The operator turns this knob to move a rack strip's load between UPS and utility, and reads the position from it.

Datum: shaft axis and outside of the panel.
- Shaft: 6 mm square, ending 17 mm in front of the panel, with an M3 thread for a 10 mm screw and a 1 mm lock washer.
- Behind the knob, an 11 mm hub stands 3.95 mm proud, and two screw heads, 6.6 mm across and 2.9 mm high, sit 15 mm above and below the axis.
- It rests 30° above and below the horizontal, pointing left toward two lamps 34 mm away and 16 mm up and down. It can go 5° further at either end. At mid-travel the shaft's flats are level and upright.
- A cord bushing begins 29 mm to the right.
- Normal effort is up to 1 N m; a strong hand may put 3 N m on it at the stops.
- Indoors, 0 to 40 °C; 3,000 a year.

For 1 N m in bare fingers I want a bar to hold, not just a round knob. The grip is 10.6 mm wide and reaches 23.3 mm to the right of the axis, inside the 29 mm that the bushing leaves. At 20 mm out, 3 N m is a push of 150 N. To the left a lower step, 11 mm high, points at the lamps and has a sunk index mark.

It is one moulding in dark grey flame-retardant nylon, with 2° of draft outside. The underside is hollowed to walls of about 2 mm, with a rib across the long end, so there is no thick lump to sink.

The square socket is 13 mm deep and 6.1 mm wide at its bottom, and opens slightly toward its mouth for moulding. The knob's underside then stands 4 mm off the panel, 1.1 mm clear of the screw heads. The M3 screw sits deep in a 5.9 mm hole from the front, on 3.5 mm of plastic.

The part in CadQuery (millimetres):

```python
"""Knob. Its underside lies on z = 0, 4 mm in front of the panel; z runs to the front, and the pointer to -x."""

from math import radians, tan
import cadquery as cq

DRAFT = 0.6  # degrees, on moulded walls
PLAY = 0.1
KNOB_D = 27.2
KNOB_DISC = 4
KNOB_STEP = 11
KNOB_H = 24
GRIP_W, GRIP_NOSE, GRIP_TAIL, GRIP_DRAFT, KNOB_WALL = 10.6, 6.3, 23.3, 2, 2
KNOB_BORE, KNOB_SEAT, KNOB_RIB = 13, 16.5, (14.5, 15.7)
SHAFT = 6


def drafted(start, end, width, height, angle=DRAFT):
    """A block from start to end in x, raised from z = 0, with draft on all its sides."""
    return (
        cq.Workplane("XY")
        .center((start + end) / 2, 0)
        .rect(end - start, width)
        .extrude(height, taper=angle)
    )


def drafted_disc(height):
    top = KNOB_D / 2 - height * tan(radians(GRIP_DRAFT))
    return cq.Workplane(obj=cq.Solid.makeCone(KNOB_D / 2, top, height))


def cored_hole(d, start, height):
    return cq.Workplane(
        obj=cq.Solid.makeCone(d / 2, d / 2 + height * radians(DRAFT), height, cq.Vector(0, 0, start))
    )


def square_bore(tight):
    """A bore that fits the shaft at one height and opens toward its mouth at z = 0."""
    mouth = SHAFT + PLAY + 2 * tight * tan(radians(DRAFT))
    return drafted(-mouth / 2, mouth / 2, mouth, tight)


pointer = drafted_disc(KNOB_STEP).intersect(drafted(-KNOB_D, KNOB_D, GRIP_W, KNOB_STEP, GRIP_DRAFT))
grip = drafted(-GRIP_NOSE, GRIP_TAIL, GRIP_W, KNOB_H, GRIP_DRAFT)
knob = drafted_disc(KNOB_DISC).union(pointer).union(grip)
knob = knob.faces(">Z").edges().fillet(0.7)

inner = SHAFT / 2 + KNOB_WALL
for start, end, height in (
    (inner, KNOB_RIB[0], KNOB_H),
    (KNOB_RIB[1], GRIP_TAIL - KNOB_WALL, KNOB_H),
    (KNOB_WALL - KNOB_D / 2, -inner, KNOB_STEP),
):
    knob = knob.cut(drafted(start, end, GRIP_W - 2 * KNOB_WALL, height - KNOB_WALL, GRIP_DRAFT))

hollow = (
    cq.Workplane("XY")
    .circle(KNOB_D / 2 - KNOB_WALL)
    .extrude(KNOB_DISC - KNOB_WALL)
    .cut(cq.Workplane("XY").box(KNOB_D, GRIP_W, 2 * KNOB_DISC))
)
knob = knob.cut(hollow)

knob = knob.cut(square_bore(KNOB_BORE))
for d, start, end in ((3.3, KNOB_BORE, KNOB_SEAT), (5.9, KNOB_SEAT, KNOB_H)):  # for its screw
    knob = knob.cut(cored_hole(d, start, end - start))

mark = (
    cq.Workplane("XY", origin=(2.6 - KNOB_D / 2, 0, KNOB_STEP))
    .rect(2.8, 2)
    .extrude(-0.4)
)
knob = knob.cut(mark)  # index mark

result = knob
```
